The frame of a two-wheel drive unit needs a wall behind each gear case. Heights are from the wheel axle. The case bolts to the wall's outer face with eight M10 threads on a 160 mm circle round the axle, and two 10 mm dowels on the same circle, level with the axle and each midway between two threads. The wheel pushes up with 16.9 kN, 150 mm outside that face, or on a stepped floor with 13 kN, 219 mm outside it. Cross beams close both ends, 232 mm apart, each with M12 screws at −60 and −10 mm and a 12 mm dowel at −35 mm. Top bars, 35 mm high with their upper edge at +147 mm, use M8 screws at +121 and +138 mm. Two adjustable M12 stop screws pass through at +125 mm, 84 mm each side. A moving part inside leaves 32 mm for the wall. A socket must reach the 65 mm shaft nut on the axle through an opening that is otherwise oil-tight. Keep it light; 300 a year.

At worst the wheel bends the joint with 13 kN × 0.219 m = 2.8 kN·m, about 4 × 2,800/(8 × 0.16) = 9 kN on the worst M10 screw. A solid plate handles that without welding or a pattern: C45, flame-cut and milled, 232 × 242 mm. It is 30 mm thick, which leaves 2 mm to the moving part and gives the M12 threads in its ends 9 mm of steel on each side.

The M10 heads sink 12 mm into the inner face. The two dowel holes for the case are 0.1 mm loose, with a small vent behind each; the 12 mm ones in the ends are blind and reamed to size.

On the axle a 100 mm seat, 10 mm deep, takes a pressed-in sealing cap against a 92 mm shoulder. Sealant closes the joint with the case, and the case's M10 threads and dowel holes, which open into its oil; without it, oil could creep past the dowels and out by the vents. With the cap out, a socket reaches the nut. Behind the shoulder the bore opens to 132 mm for 18 mm, which saves 1 kg. An M8 thread in the top edge takes a lifting eye.

The part in CadQuery (millimetres):

```python
"""Side plate: origin on the axle, X along the plate, Y up, Z from its inner face outward.

The constants for heights (FRAME_Z0, FRAME_Z1, BEAM_SCREW_Z, BEAM_DOWEL_Z, STOP_Z) count from the floor, AXLE_Z below the axle.
"""

import cadquery as cq

PITCH = {3: 0.5, 4: 0.7, 5: 0.8, 6: 1, 8: 1.25, 10: 1.5, 12: 1.75}
TAP_DRILL = {3: 2.5, 4: 3.3, 5: 4.2, 6: 5, 8: 6.8, 10: 8.5, 12: 10.2}
CLEARANCE = {3: 3.4, 4: 4.5, 5: 5.5, 6: 6.6, 8: 9, 10: 11, 12: 13.5}
COUNTERBORE = {4: 8, 5: 10, 6: 11, 8: 14, 10: 18, 12: 20}
TAP_LEAD = 4  # pitches of drilled hole under a blind thread
LEAD_IN = 1
DOWEL_PLAY = 0.1  # a pair of dowels is pressed in one piece and slides in the other
CAP_D, CAP_T, CAP_SHOULDER = 100, 10, 92  # sealing cap over the lock nut
WHEEL_D = 350
AXLE_Z = WHEEL_D / 2
NUT_OPENING, FLANGE_CIRCLE = 132, 160
PLATE_T, PLATE_Y, FRAME_Z0, FRAME_Z1 = 30, 116, 80, 322
PLATE_RECESS = 18  # lightens the plate behind the lock nut
BAR_H = 35
BAR_SCREW_GAP = 17
BEAM_SCREW_Z, BEAM_DOWEL_Z = (115, 165), 140
STOP_SIZE = 12
STOP_Y = 84
STOP_Z = 300


def tapped(mouths, size, depth):
    """Blind threads with their drilled holes, from a workplane with Z out of the work."""
    core = mouths.circle(TAP_DRILL[size] / 2).extrude(-(depth + TAP_LEAD * PITCH[size]))
    return core.union(mouths.circle(size / 2).extrude(-depth))


BAR_Z = FRAME_Z1 - BAR_H / 2
BAR_SCREW_Z = (BAR_Z - BAR_SCREW_GAP / 2, BAR_Z + BAR_SCREW_GAP / 2)
PLATE_DOWELS = [(-FLANGE_CIRCLE / 2, 0), (FLANGE_CIRCLE / 2, 0)]
PLATE_BORE = [(0, 0), (CAP_D + 2 * LEAD_IN, 0), (CAP_D, LEAD_IN), (CAP_D, CAP_T), (CAP_SHOULDER, CAP_T), (CAP_SHOULDER, PLATE_T - PLATE_RECESS),
              (NUT_OPENING, PLATE_T - PLATE_RECESS), (NUT_OPENING, PLATE_T), (0, PLATE_T)]  # a socket reaches the lock nut once the cap is out


def plate_end_holes():
    end = cq.Workplane("YZ", origin=(PLATE_Y, 0, PLATE_T / 2))

    def at(*heights):
        return end.pushPoints([(z - AXLE_Z, 0) for z in heights])

    dowel_hole = at(BEAM_DOWEL_Z).circle(12 / 2).extrude(-20)
    return tapped(at(*BAR_SCREW_Z), 8, 16).union(tapped(at(*BEAM_SCREW_Z), 12, 21)).union(dowel_hole)


def make_side_plate():
    bore = (
        cq.Workplane("XZ")
        .polyline([(d / 2, z) for d, z in PLATE_BORE])
        .close()
        .revolve(360, (0, 0, 0), (0, 1, 0))
    )
    lift_hole = tapped(cq.Workplane("ZX", origin=(0, FRAME_Z1 - AXLE_Z, PLATE_T / 2)), 8, 16)
    end_holes = plate_end_holes()
    return (
        cq.Workplane("XY")
        .moveTo(0, (FRAME_Z0 + FRAME_Z1) / 2 - AXLE_Z)
        .rect(2 * PLATE_Y, FRAME_Z1 - FRAME_Z0)
        .extrude(PLATE_T)
        .cut(bore)
        .faces("<Z").workplane(origin=(0, 0, 0))
        .polarArray(FLANGE_CIRCLE / 2, 22.5, 360, 8)
        .cboreHole(CLEARANCE[10], COUNTERBORE[10], 12)
        .faces(">Z").workplane(origin=(0, 0, PLATE_T))
        .pushPoints(PLATE_DOWELS)
        .hole(10 + DOWEL_PLAY, 20)
        .faces(">Z").workplane(origin=(0, 0, PLATE_T))
        .pushPoints(PLATE_DOWELS)
        .hole(CLEARANCE[6])
        .faces(">Z").workplane(origin=(0, 0, PLATE_T))
        .pushPoints([(side * STOP_Y, STOP_Z - AXLE_Z) for side in (-1, 1)])
        .hole(STOP_SIZE)
        .cut(lift_hole)
        .cut(end_holes)
        .cut(end_holes.mirror("YZ"))
    )


result = make_side_plate()
```
